Inboard side plate of a model tank's left gearbox; it also holds the motor and stands on the hull floor. 1,000 a year. Positions (aft, up) in mm from the output axis.

1. Output bearing: 12 outside, at (0,0). Brass bushes, 5 outside: (18.2,7.3) (36.3,14.7) (54.5,22.0).
2. Motor at (53.8,2.4): 10 mm boss, two M2.5 screws 17 apart, on a line rising 14° aft.
3. M3 posts to the other plate: (-4.5,19) (32,-4.3) (85.5,8.2).
4. The inboard face lies 25.5 from the hull's centre plane; gears are outboard. The floor is at -19.8, with M3 screws from below 39 and 73 aft, 32.5 from the centre plane.
5. Spring bars cross at height -14.3, 3 high, at 20.3, 52.5, 61.1 and 84.7 aft.
6. The plate closes the side of a cover arched 17.2 round the third axis, 18.4 round the fourth and 12.8 round (74.1,22.4).
7. Stall reaction: 1.75 N m about the output axis.

All seats must share one plate or the gears lose their centres, so I cut them all in one laser pass from 1.5 mm DC01 and then ream the bearing, bush and motor seats.

The feet belong to the same blank. Spring bars cross under the gearbox, so a full-width skirt is impossible. Two legs, 15 and 12 mm wide, go down between the bars at 31.5 to 46.5 and 67 to 79 aft. Each turns outboard into a 12 mm foot under the gears. A clinch nut in each foot takes the floor's screw, so nobody has to hold a nut inside the hull.

The stall torque acts on screws 34 mm apart: 1.75 / 0.034 = 51 N each. The screw sits 6.25 mm from the leg's middle, so the narrower foot bends with 319 N mm, or 71 MPa. Mild steel bears that.

The top edge follows the cover's arches, and the bottom edge stays above the spring bars. Blackening finishes it.

The part in CadQuery (millimetres):

```python
"""Left motor plate. x runs aft and y up from the output axis; z runs outboard from the plate's inboard face."""

import math
import cadquery as cq

LEFT, RIGHT = -1, 1
CLEARANCE = {2: 2.2, 2.5: 2.7, 3: 3.2, 4: 4.3}  # ISO 273 fine
PLATE = 4
FLOOR_Z = 30
FLOOR_TOP = FLOOR_Z + PLATE
SPROCKET_Z = 53.8
BEARING_SEAT_D = 11.99
MODULE = 0.7
PINION_TEETH = 18
WHEEL_TEETH = 38
GEAR_CENTRES = MODULE * (PINION_TEETH + WHEEL_TEETH) / 2
TRAIN_ANGLE, MOTOR_ANGLE = 22, {LEFT: 268, RIGHT: 1}
MOTOR_TURN = {LEFT: 14, RIGHT: 91}  # the motor's screws lie clear of the wheels, behind holes in the outer plate
BOX_T = 1.5
BOX_IN = 25.5
GEAR_BUSH_D = 5
SPACERS = ((-4.5, 19), (32, -4.3), (85.5, 8.2))
LEG_X, LEG_TOP, FOOT_LENGTH, FOOT_SCREW_OUT, FOOT_RADIUS = ((31.5, 46.5), (67, 79)), -6, 12, 32.5, 1.5
FOOT_NUT_SHANK = (4.2, 0.9)
COVER_R = 17.2
COVER_FIRST_R = 18.4
COVER_PINION_R = 12.8
COVER_VALLEY_R, COVER_VALLEYS = 4, (48, 142)  # behind and before its crown
MOTOR_BOSS = (10, 2.6)
MOTOR_SCREWS = 17


def polar(radius, angle, centre=(0, 0)):
    return centre[0] + radius * math.cos(math.radians(angle)), centre[1] + radius * math.sin(math.radians(angle))


def wrap(circles):
    """The arcs of a taut band that runs anticlockwise round circles (x, y, radius), a negative radius lying outside it: (circle, heading in, turn)."""
    headings = []
    for (x0, y0, r0), (x1, y1, r1) in zip(circles, circles[1:] + circles[:1]):
        headings.append(math.atan2(y1 - y0, x1 - x0) + math.asin((r0 - r1) / math.hypot(x1 - x0, y1 - y0)))
    arcs = []
    for circle, into, out in zip(circles, headings[-1:] + headings, headings):
        way = math.copysign(1, circle[2])
        arcs.append((circle, into, way * (way * (out - into) % math.tau)))
    return arcs


def on_arc(circle, heading):
    x, y, r = circle
    return x + r * math.sin(heading), y - r * math.cos(heading)


def band_outline(circles):
    arcs = [[on_arc(circle, into + turn * f) for f in (0, 0.5, 1)] for circle, into, turn in wrap(circles)]
    first, middle, end = arcs[0]
    outline = cq.Workplane("XY").moveTo(*first).threePointArc(middle, end)
    for start, middle, end in arcs[1:]:
        outline = outline.lineTo(*start).threePointArc(middle, end)
    return outline.close()


def gear_centre(k):
    """0 is the output shaft, 3 the shaft next to the motor."""
    return polar(k * GEAR_CENTRES, TRAIN_ANGLE)


def motor_centre(side):
    return polar(GEAR_CENTRES, MOTOR_ANGLE[side], gear_centre(3))


def motor_screws(side):
    return [polar(way * MOTOR_SCREWS / 2, MOTOR_TURN[side], motor_centre(side)) for way in (-1, 1)]


def cover_humps():
    """The upper outline of cover and plates, over the first two wheels and the place of the right gearbox's motor pinion; both sides share it."""
    behind, before = (polar(COVER_FIRST_R + COVER_VALLEY_R + 0.2, angle, gear_centre(3)) for angle in COVER_VALLEYS)
    return [(*motor_centre(RIGHT), COVER_PINION_R), (*behind, -COVER_VALLEY_R), (*gear_centre(3), COVER_FIRST_R), (*before, -COVER_VALLEY_R), (*gear_centre(2), COVER_R)]


def box_outline():
    front, low, rear = SPACERS
    return band_outline([(*front, 5), (0, 0, 9.5), (LEG_X[1][1] + 2, low[1], 4.3), (*rear, 5), *cover_humps()])


def box_holes(side):
    """The holes of the inner gearbox plate, which takes that side's motor: (diameter, places)."""
    return [
        (BEARING_SEAT_D, [(0, 0)]),
        (GEAR_BUSH_D, [gear_centre(k) for k in (1, 2, 3)]),
        (CLEARANCE[3], SPACERS),
        (MOTOR_BOSS[0], [motor_centre(side)]),
        (CLEARANCE[2.5], motor_screws(side)),
    ]


def foot_holes(side):
    height = BOX_T / 2 + side * (BOX_IN + BOX_T / 2 - FOOT_SCREW_OUT)
    return [(sum(leg) / 2, height) for leg in LEG_X]


side = LEFT

sole = FLOOR_TOP - SPROCKET_Z
bend = FOOT_RADIUS + BOX_T
plate = box_outline().extrude(BOX_T)
for start, end in LEG_X:
    leg = (
        cq.Workplane("YZ", origin=(start, 0, 0))
        .moveTo(LEG_TOP, 0)
        .lineTo(sole + bend, 0)
        .tangentArcPoint((sole, bend), relative=False)
        .lineTo(sole, FOOT_LENGTH)
        .lineTo(sole + BOX_T, FOOT_LENGTH)
        .lineTo(sole + BOX_T, bend)
        .tangentArcPoint((sole + bend, BOX_T), relative=False)
        .lineTo(LEG_TOP, BOX_T)
        .close()
        .extrude(end - start)
    )
    plate = plate.union(leg)

for d, places in box_holes(side):
    plate = plate.cut(cq.Workplane("XY").pushPoints(places).circle(d / 2).extrude(BOX_T))
plate = plate.cut(
    cq.Workplane("XZ", origin=(0, sole, 0))
    .pushPoints(foot_holes(side))
    .circle(FOOT_NUT_SHANK[0] / 2)
    .extrude(-BOX_T)
)

result = plate
```
